Under the tail of a robotic mower, this mount holds the swivelling stem of the rear caster. Taking the stem's axis and the lawn as datum, the tail is flat at height 156 with four holes for 4.2 mm screws, 40 mm ahead at 28 mm to each side and 10 mm behind at 21 mm; the 12 mm stem turns in two flanged bushes, 14 mm outside and 12 mm long, rests by a collar at 118, ends at 154.5, and must be free to drop 4 mm when the mower is lifted, while the fork below turns at height 115. A person leaning on the mower puts 165 N up through the wheel, 37 mm off the axis, and a kerb may push with 106 N at height 52; hose water runs in from above, and 60,000 mounts are needed a year.

The kerb decides. With the bushes 16 mm apart between centres, the lower one takes 106 × 88 / 16 = 583 N, or 4 MPa over its 12 x 12 mm. I therefore use all the height there is: a tower from the tray's floor down to 119, with one bush pressed in from each end.

At the tower's root, 106 × 90 = 9.5 N m bends a tube of about 22 mm outside and 14 mm inside. That is 11 MPa, before counting the four ribs round it. PA6-GF30 carries this. The mount is injection moulded, and the bush seat is then reamed to 13.97 mm for the press fit.

The tray is 14 mm deep with 3 mm walls, which leaves room above the floor for the stem's end, its clip and the 4 mm drop. Four hollow posts reach up to the tail, with the screw heads inside them. Two 5 mm holes in the floor let the water out.

The part in FreeCAD (millimetres):

```python
"""Caster mount. X runs rearward from the mower's drive axle, so the stem's axis stands at x = 316; Y runs to the right, Z up from the lawn."""

import math
import FreeCAD as App
import Part
from FreeCAD import Vector


def both(points):
    """Places on the right, and their twins on the left."""
    return [*points, *[(x, -y, *rest) for x, y, *rest in reversed(points)]]


WALL = 3
DRAFT = 1
RIB_DRAFT = 0.6
LAND = 2.2  # upright band at the rim of a strongly drafted wall, where the gate is cut
FAR = 500  # beyond every piece
CLEAR = {2.9: 3.2, 3.5: 3.9, 4.2: 4.6}
LARGE = 4.2
TURRET_D, WELL_D = 14, 9.4  # hollow post with a screw's head inside
STEM_X = 316
TAIL_Z = 156
MOUNT_SCREWS = both([(276, 28), (326, 21)])
MOUNT_PLAN = both([(240, 44, 10), (300, 56, 20), (345, 30, 12)])
MOUNT_Z = 142
TOWER_Z = 119
MOUNT_DRAINS, MOUNT_DRAIN_D = both([(305, 38)]), 5  # let hose water out of the mount before it reaches the stem
BUSH_OD = 14


def outline(points, z, inset=0):
    """Wire at height z of a convex polygon of (x, y, corner radius), moved inward by inset."""
    corners = [(Vector(x, y, z), r) for x, y, r in points]
    bends = []
    for k, (p, r) in enumerate(corners):
        back = (corners[k - 1][0] - p).normalize()
        ahead = (corners[(k + 1) % len(corners)][0] - p).normalize()
        inward = (back + ahead).normalize()
        half = back.getAngle(ahead) / 2
        p, r = p + inward * (inset / math.sin(half)), r and r - inset
        reach = r / math.tan(half)
        bends.append((p + back * reach, p + inward * (r / math.sin(half) - r), p + ahead * reach))
    edges = []
    for (start, middle, end), (following, _, _) in zip(bends, bends[1:] + bends[:1]):
        if (end - start).Length > 1e-6:
            edges.append(Part.Arc(start, middle, end).toShape())
        edges.append(Part.LineSegment(end, following).toShape())
    return Part.Wire(edges)


def taper(height, draft=DRAFT):
    return abs(height) * math.tan(math.radians(draft))


def prism(points, z0, z1, draft=DRAFT, inset=0):
    """A drafted extrusion: the outline stands at z0 and narrows toward z1."""
    return Part.makeLoft([outline(points, z0, inset), outline(points, z1, inset + taper(z1 - z0, draft))], True, True)


def across(points):
    """A side view, drawn straight across."""
    wire = Part.makePolygon([Vector(x, -FAR, z) for x, z in points + points[:1]])
    return Part.Face(wire).extrude(Vector(0, 2 * FAR, 0))


def post(at, d, z0, z1):
    """A round post or hole: d across at z0, widening toward z1."""
    return Part.makeCone(d / 2, d / 2 + taper(z1 - z0), abs(z1 - z0),
                         Vector(at[0], at[1], z0), Vector(0, 0, math.copysign(1, z1 - z0)))


def rib(a, b, thick, root, tip, draft=RIB_DRAFT):
    """A straight drafted rib from a to b."""
    a, b = Vector(*a), Vector(*b)
    side = Vector(a.y - b.y, b.x - a.x, 0).normalize() * (thick / 2)
    return prism([(p.x, p.y, 0) for p in (a - side, b - side, b + side, a + side)], root, tip, draft)


def edges_on(body, z):
    return [e for e in body.Edges if all(abs(v.Z - z) < 1e-3 for v in e.Vertexes)]


def around(solid, count, start=0):
    return [solid.rotated(Vector(0, 0, 0), Vector(0, 0, 1), start + 360 * k / count) for k in range(count)]


MOUNT_BORE = BUSH_OD - 0.03

floor = MOUNT_Z + WALL
room = prism(MOUNT_PLAN, TAIL_Z, floor, 3, WALL)
room = room.makeFillet(WALL / 2, edges_on(room, floor))

rim = Part.Face(outline(MOUNT_PLAN, TAIL_Z)).extrude(Vector(0, 0, -LAND))
mount = rim.fuse(prism(MOUNT_PLAN, TAIL_Z - LAND, MOUNT_Z, 3)).removeSplitter()
mount = mount.makeFillet(WALL, edges_on(mount, MOUNT_Z))
mount = mount.cut(room)

stem_rib = rib((8, 0), (24, 0), 2.6, floor - 1, TOWER_Z).common(
    across([(0, floor), (23, floor), (23, MOUNT_Z - 3), (10.4, TOWER_Z + 3), (0, TOWER_Z + 3)]))
mount = mount.fuse([
    *[post(p, TURRET_D, TAIL_Z, floor - 1) for p in MOUNT_SCREWS],
    post((STEM_X, 0), BUSH_OD + 7, TOWER_Z, floor - 1),
    *[r.translated(Vector(STEM_X, 0, 0)) for r in around(stem_rib, 4)],
    *[rib((x, -42), (x, 42), 2.2, floor - 1, TAIL_Z - 0.5) for x in (258, 294)],
]).removeSplitter()

mount = mount.cut([
    Part.makeCylinder(MOUNT_BORE / 2, floor - TOWER_Z, Vector(STEM_X, 0, TOWER_Z)),
    *[post(p, WELL_D, TAIL_Z - WALL, MOUNT_Z) for p in MOUNT_SCREWS],
    *[Part.makeCylinder(CLEAR[LARGE] / 2, WALL, Vector(x, y, TAIL_Z - WALL)) for x, y in MOUNT_SCREWS],
])
mount = mount.cut([post(p, MOUNT_DRAIN_D, MOUNT_Z, floor) for p in MOUNT_DRAINS])

result = mount
Part.show(result)
```
